A servo motor's stator is a ring of twelve separate tooth segments, each built up from 100 of these sheets to 35 mm, which makes 24 million sheets a year. The closed ring measures 36.05 mm outside, where a frame is shrunk on it, and 20 mm inside, where an eight-pole rotor turns at up to 5,000 rpm; every segment is wound alone, with a coil 4.94 mm deep along the tooth and 1.7 mm wide on either side, parted from the iron by 0.13 mm film. Neighbouring segments must find each other when the ring closes, and the back of each must accept a 1 mm insulator peg centred 17.1 mm from the axis and a 1 mm key pin reaching in to 17.6 mm.

At 5,000 rpm the four pole pairs reverse the flux at 333 Hz, so the sheet is thin silicon steel, 0.35 mm M270-35A with an insulating coat. A progressive die is the only sensible route to 24 million pieces.

The tooth is 2.8 mm wide. Its flux divides in the yoke, which is still about 1.46 mm thick at the joints, a little over half the tooth. The window between shoe and yoke is 5.2 mm: the coil's 4.94 mm plus two films. The 4.2 mm shoe, with its corners rounded, leaves a slot mouth of 1.09 mm, which is no obstacle because winding comes before closing.

One flank carries a round tongue of 0.35 mm radius and the other a groove of 0.37 mm, so the segments register. The 1.1 mm notch for peg and key lies behind the tooth, where the flux has already turned aside.

The model, in CadQuery:

```python
"""Stator lamination."""

import math
import cadquery as cq


def polar(r, angle):
    return r * math.cos(math.radians(angle)), r * math.sin(math.radians(angle))


def lean(height, angle):
    return height * math.tan(math.radians(angle))


TEETH = 12
SHEET = 0.35
STATOR_D, STATOR_BORE, BOND_GAP = 36, 20, 0.02
SHRINK = 0.05  # the frame goes on at 150 C; 0.02 is left at 100 C, which holds 40 N m
TOOTH_W, SHOE_W, SHOE_X, YOKE_X, SLOT_R = 2.8, 4.2, 10.8, 16, 0.3
TONGUE_R, TONGUE_AT = 0.35, 17.2
BACK_NOTCH_W = 1.1
PEG_X = 17.1


def lamination():
    half, outer, bore = 180 / TEETH, (STATOR_D + SHRINK) / 2, STATOR_BORE / 2
    tooth, shoe, yoke = TOOTH_W / 2, SHOE_W / 2, lean(YOKE_X, half)
    tip = math.sqrt(bore**2 - shoe**2)
    body = (
        cq.Workplane("XY")
        .moveTo(tip, -shoe)
        .threePointArc((bore, 0), (tip, shoe))
        .lineTo(SHOE_X, shoe)
        .lineTo(SHOE_X, tooth)
        .lineTo(YOKE_X, tooth)
        .lineTo(YOKE_X, yoke)
        .lineTo(*polar(outer, half))
        .threePointArc((outer, 0), polar(outer, -half))
        .lineTo(YOKE_X, -yoke)
        .lineTo(YOKE_X, -tooth)
        .lineTo(SHOE_X, -tooth)
        .lineTo(SHOE_X, -shoe)
        .close()
        .extrude(SHEET)
    )
    body = body.edges("|Z").filter(lambda e: abs(abs(e.Center().y) - tooth) < 0.01).fillet(SLOT_R)
    body = body.edges("|Z").filter(lambda e: abs(abs(e.Center().y) - shoe) < 0.01).fillet(SLOT_R / 2)

    tongue = cq.Workplane("XY").moveTo(*polar(TONGUE_AT, half)).circle(TONGUE_R).extrude(SHEET)
    groove = cq.Workplane("XY").moveTo(*polar(TONGUE_AT, -half)).circle(TONGUE_R + BOND_GAP).extrude(SHEET)
    back_notch = (
        cq.Workplane("XY")
        .moveTo(outer, 0)
        .slot2D(2 * (outer - PEG_X) + BACK_NOTCH_W, BACK_NOTCH_W)
        .extrude(SHEET)
    )
    return body.union(tongue).cut(groove).cut(back_notch)


result = lamination()
```
